Please design the top plate of a tug's welded frame, 40 a year, for wet aprons. Datum: x from the centreline, y rearward from the drive axle.

It lies on walls whose tops are 438 above the floor: at x ±570 to 582, ±636 to 648 and ±713 to 725, back to y 652, and across at y −596 to −608 from x ±289 out to ±713. Between x ±289 that wall is lower, and the plate spans free. Between the arms, turning parts rise through it within radius 500 of the origin. The tyres' inner faces are at x ±800.

It carries:
- rope ends, 7.2 kN each, at (±600, 612) and (±600, −478)
- M18 × 1.5 sheave pins, 10 kN sideways, at (±540, −528) and (±95, −628)
- stop switches with 25 mm stems at (±865, −548), each with two M5 screws 54 apart across the tug
- cover studs M12 at (±596, −585) and bolts M8 at (±569, −543)

Fingers must reach a 34 mm knob at (−351, −483).

The plate ties all the walls together and holds threads, so it is 12 mm S355, laser-cut, drilled, welded in, galvanised and then tapped.

It is a U. The well is 1,130 wide and ends in a half-round of R565 about y 20. Its front edge is at y −545, which leaves 45 to the turning parts. Each arm is 230 wide and stops at x 795, 5 short of the tyre.

Ahead of the tyres the plate widens to x ±955, because the stop switches sit at x ±865. In the middle, a tongue runs forward to y −649. It leaves 12 of metal ahead of the two front sheave-pin holes, which would otherwise break through the edge at y −625.

The knob gets a 60 hole, with 18 left to the well's edge. The switch stems pass 26 holes. The plate also has six 80 × 28 slots and two 14 holes near the tail.

The model, in CadQuery:

```python
"""Deck."""

from math import atan2, cos, degrees, radians, sin
import cadquery as cq

PLATE = 12
WEB = 10
CLEAR = {4: 4.5, 5: 5.5, 6: 6.6, 8: 9, 10: 11, 12: 13.5, 14: 15.5, 16: 17.5}
SIDES = (1, -1)
TAIL_Y = 665
WELL_R, WELL_Y = 565, 20
ARM_X, WING_X, WING_Y = 795, 955, -228
DECK_FRONT, TONGUE_X, TONGUE_Y = -625, 275, -649
TAIL_SLOT, WING_SLOTS, SLOT_SIZE = (760, 605), ((868, -455), (868, -355)), (80, 28)
STOP_AT = (865, -548)
STOP_SCREWS = 54
STOP_HOLE_D = CLEAR[5] + 0.1
KNOB_HOLE = 60  # in the deck, over the turntable's release knob
DECK_HOLE = (595, 640)
DECK_HOLE_D = 14
CLAMP_AT = (596, -585)
CLAMP_TIP = (552, -515)
CLAMP_BOLT = 50
CLAMP_TURN = degrees(atan2(CLAMP_TIP[1] - CLAMP_AT[1], CLAMP_TIP[0] - CLAMP_AT[0]))
CLAMP_BOLT_AT = (
    CLAMP_AT[0] + CLAMP_BOLT * cos(radians(CLAMP_TURN)),
    CLAMP_AT[1] + CLAMP_BOLT * sin(radians(CLAMP_TURN)),
)
FRONT_Y = -596
SHEAVE_R = 50
PIN_THREAD = 18
JOURNAL_L = 16
STANDOFF = WEB + JOURNAL_L / 2
ROPE_Y = FRONT_Y + STANDOFF
FRONT_SHEAVE_Y = ROPE_Y + SHEAVE_R
CORNER_X = 540
UPPER_X = 95
CENTRE_Y = ROPE_Y - SHEAVE_R
MODULE = 6
RING_TEETH = 180
PINION_TEETH = 19
PINION_ANGLE = 234
PINION_R = MODULE * (RING_TEETH + PINION_TEETH) / 2


def polar(r, angle):
    return r * cos(radians(angle)), r * sin(radians(angle))


def both(points):
    """The points and their mirror images in x."""
    return [(s * x, y) for s in SIDES for x, y in points]


STOP_POINTS = both([(STOP_AT[0] + s * STOP_SCREWS / 2, STOP_AT[1]) for s in SIDES])

# right half of the outline, from the well to the tongue: x, y, corner radius
CORNERS = [
    (WELL_R, TAIL_Y, 15),
    (ARM_X, TAIL_Y, 30),
    (ARM_X, WING_Y, 20),
    (WING_X, WING_Y, 12),
    (WING_X, DECK_FRONT, 12),
    (TONGUE_X, DECK_FRONT, 6),
    (TONGUE_X, TONGUE_Y, 8),
]
right = [(WELL_R, WELL_Y)] + [(x, y) for x, y, r in CORNERS]
left = [(-x, y) for x, y in reversed(right)]

deck = (
    cq.Workplane("XY")
    .polyline(right + left)
    .threePointArc((0, WELL_Y - WELL_R), (WELL_R, WELL_Y))
    .close()
    .extrude(PLATE)
)

for x, y, r in CORNERS:
    deck = (
        deck.edges("|Z")
        .filter(lambda e: abs(abs(e.Center().x) - x) < 0.1 and abs(e.Center().y - y) < 0.1)
        .fillet(r)
    )

deck = deck.pushPoints(both([TAIL_SLOT, *WING_SLOTS])).slot2D(*SLOT_SIZE, 90).cutThruAll()

for points, d in (
    (both([STOP_AT]), 26),
    (STOP_POINTS, STOP_HOLE_D),
    (both([CLAMP_AT]), 12),
    (both([CLAMP_BOLT_AT]), 8),
    (both([DECK_HOLE]), DECK_HOLE_D),
    ([polar(PINION_R, PINION_ANGLE)], KNOB_HOLE),
    (both([(CORNER_X, FRONT_SHEAVE_Y), (UPPER_X, CENTRE_Y)]), PIN_THREAD),
):
    deck = deck.pushPoints(points).circle(d / 2).cutThruAll()

result = deck
```
